- Carries two spray nozzles at the foot of a hanging stem under a drone's rotor.
- Datum: the stem's axis at its lower end; z up.
- Stem: 16 mm tube with an M3 cross screw at z = 8.5, entering from +y. A 6 mm hose comes down inside it.
- Nozzles: G1/8 male threads pointing up, seated at x = ±100, y = 20, z = −70.
- Stock hose fittings: press-in cartridges that need seats 10 mm in diameter and 10 mm deep, and a branch tee with an M6 stud and a face seal.
- Liquid: farm chemicals at up to 4.5 bar.
- The crew should be able to see air in the lines.
- Our moulds can't form threads.
- 1,600 a year.

At 1,600 a year a mould pays, and PA6-GF30 is stiff enough for two slender arms. Feeding the nozzles through the arms would need long side cores and plugs. I let the fork carry liquid only in its bosses, and link them by clear hose outside, where air shows.

The stem enters a 15 mm deep socket. Below it the hose's cartridge opens into a blind bore, and a side port at z = −14 takes the branch tee on a moulded flat. Each end boss, 17 mm across, takes a cartridge from above and a nozzle from below. At 4.5 bar a cartridge is pushed out with only 0.45 × 78.5 = 35 N.

The arms are cored from below to walls of about 2.4 mm, and the centre boss has a core of its own. Round the blind bore that boss is still up to 5.8 mm thick, and the end bosses are moulded up to 4.5 mm thick round their cores; all three could sink or hold voids. The thinner arms set first and would cut the end bosses off from a gate in the middle, so each boss needs a gate of its own, which can pack the plastic until it sets. The weld lines then fall in the arms, which stay dry and carry only a nozzle each. Threads and cartridge seats are machined after moulding.

The part in CadQuery (millimetres):

```python
"""Nozzle fork. The brief's datum, the stem's lower end, lies at z = -182 here."""

from math import hypot, radians, tan
import cadquery as cq

Y = cq.Vector(0, 1, 0)
Z = cq.Vector(0, 0, 1)
SIDES = (-1, 1)
CLEAR = {2: 2.4, 3: 3.4, 4: 4.5, 5: 5.5, 6: 6.6}  # clearance holes, ISO 273
G18 = 9.73
LEAD_IN = 0.5
STEM_D = 16
STEM_LOW = -182
STEM_PLAY = 0.25
STEM_SCREW_Z = (-40, -173.5)
FORK_TOP, FORK_LOW, FORK_PORT, PORT_SEAT, CARTRIDGE_SEAT = -167, -221, -196, 10.2, (10, 10)
FORK_HALF, FORK_SWEEP, FORK_END_LOW, FORK_END_TOP, FORK_KNEES = 100, 20, -252, -233, (12, 90)
FORK_LOBE = [(17, -230), (33, -232), (37, -231)]


def both(half):
    """An outline that is symmetric about x = 0, from its right half."""
    return half + [(-x, z) for x, z in half[::-1]]


def peg(at, d, length, way=Z, draft=0):
    """A cylinder from a point along a direction; with draft it narrows on its way."""
    at = cq.Vector(*at)
    if draft:
        return cq.Solid.makeCone(d / 2, d / 2 - length * tan(radians(draft)), length, at, way)
    return cq.Solid.makeCylinder(d / 2, length, at, way)


def mouth(at, d, way=Z, size=LEAD_IN):
    """The lead-in of a bore."""
    return peg(at, d + 2 * size, size, way, 45)


def fork_arm(wall):
    """The right arm of the fork, or the channel under it."""
    def section(x, half, top):
        y, low = FORK_SWEEP * x / FORK_HALF, (FORK_END_LOW if x else FORK_LOW) - 12
        lean = 0.7 / (top - low)
        upper = half + lean * wall - wall * hypot(1, lean)
        lower = half + 0.7 - lean * wall - wall * hypot(1, lean)
        corners = [(y - lower, low + wall), (y + lower, low + wall), (y + upper, top - wall), (y - upper, top - wall)]
        return cq.Sketch().polygon(corners + corners[:1]).vertices(">Y").fillet(3 - wall)

    root = section(0, 7, FORK_LOW + 17)
    tip = section(FORK_HALF, 6, FORK_END_TOP - 8)
    return cq.Workplane("YZ").placeSketch(root, tip.moved(cq.Location((0, 0, FORK_HALF)))).loft(ruled=True)


def fork_underside():
    """All that lies below the fork."""
    half = [(FORK_KNEES[0], FORK_LOW), *FORK_LOBE, (FORK_KNEES[1], FORK_END_LOW), (200, FORK_END_LOW), (200, -400)]
    return cq.Workplane("XZ").polyline(both(half)).close().extrude(100, both=True)


FORK_ENDS = [(s * FORK_HALF, FORK_SWEEP) for s in SIDES]
CARTRIDGES = [(0, 0, STEM_LOW), *[(*at, FORK_END_TOP) for at in FORK_ENDS]]


def fork_channel(wall):
    """Cores out the right arm from below, between the bosses."""
    near, far = 8.6 + wall / 2, FORK_HALF - 5.8 - wall / 2
    span = (
        cq.Workplane("XZ")
        .polyline([(near, -270), (far, -270), (far - 1.5, -190), (near + 1.5, -190)])
        .close()
        .extrude(50, both=True)
    )
    return fork_arm(wall).intersect(span)


def fork_blank():
    """The fork as it leaves the mould, before its ports are drilled and tapped."""
    part = fork_arm(0).mirror("YZ", union=True)
    part = part.union(peg((0, 0, FORK_LOW - 1), 21.7, FORK_TOP - FORK_LOW + 1, draft=0.8))

    slope = tan(radians(0.5))
    seat = PORT_SEAT + (FORK_PORT - FORK_LOW + 1) * slope  # flat, for the branch tee's seal
    part = part.union(
        cq.Workplane("XY", origin=(0, (seat + 1) / 2, FORK_LOW - 1))
        .rect(10.4, seat + 1)
        .extrude(FORK_TOP - FORK_LOW, taper=0.5)
    )
    part = part.cut(
        cq.Workplane("YZ")
        .polyline([
            (seat, FORK_LOW - 1),
            (20, FORK_LOW - 1),
            (20, FORK_TOP + 1),
            (seat - (FORK_TOP - FORK_LOW + 2) * slope, FORK_TOP + 1),
        ])
        .close()
        .extrude(6, both=True)
    )

    for at in FORK_ENDS:
        part = (
            part.union(peg((*at, FORK_END_LOW - 1), 17, FORK_END_TOP - FORK_END_LOW + 1, draft=1))
            .cut(peg((*at, FORK_END_LOW - 1), 8, 11, draft=1))
            .cut(peg((*at, FORK_END_TOP), 8, 10, -Z, draft=1))
        )

    return (
        part.cut(fork_underside())
        .cut(fork_channel(2.4).mirror("YZ", union=True))
        .cut(peg((0, 0, STEM_LOW), STEM_D + STEM_PLAY, FORK_TOP - STEM_LOW + 1, draft=-0.6))
        .cut(mouth((0, 0, FORK_TOP), STEM_D + STEM_PLAY, -Z))
        .cut(peg((0, 0, STEM_LOW), 9.8, 17.5, -Z, draft=0.6))
        .cut(peg((0, 0, FORK_LOW), 15, 19, draft=1))
    )


part = fork_blank()
for at in FORK_ENDS:
    part = part.cut(peg((*at, FORK_END_LOW), G18, 6.5))
for at in CARTRIDGES:
    part = part.cut(peg(at, *CARTRIDGE_SEAT, -Z))
part = part.cut(peg((0, 0, FORK_PORT), 6, 15, Y))
part = part.cut(peg((0, 0, STEM_SCREW_Z[1]), CLEAR[3], 15, Y))

result = part
```
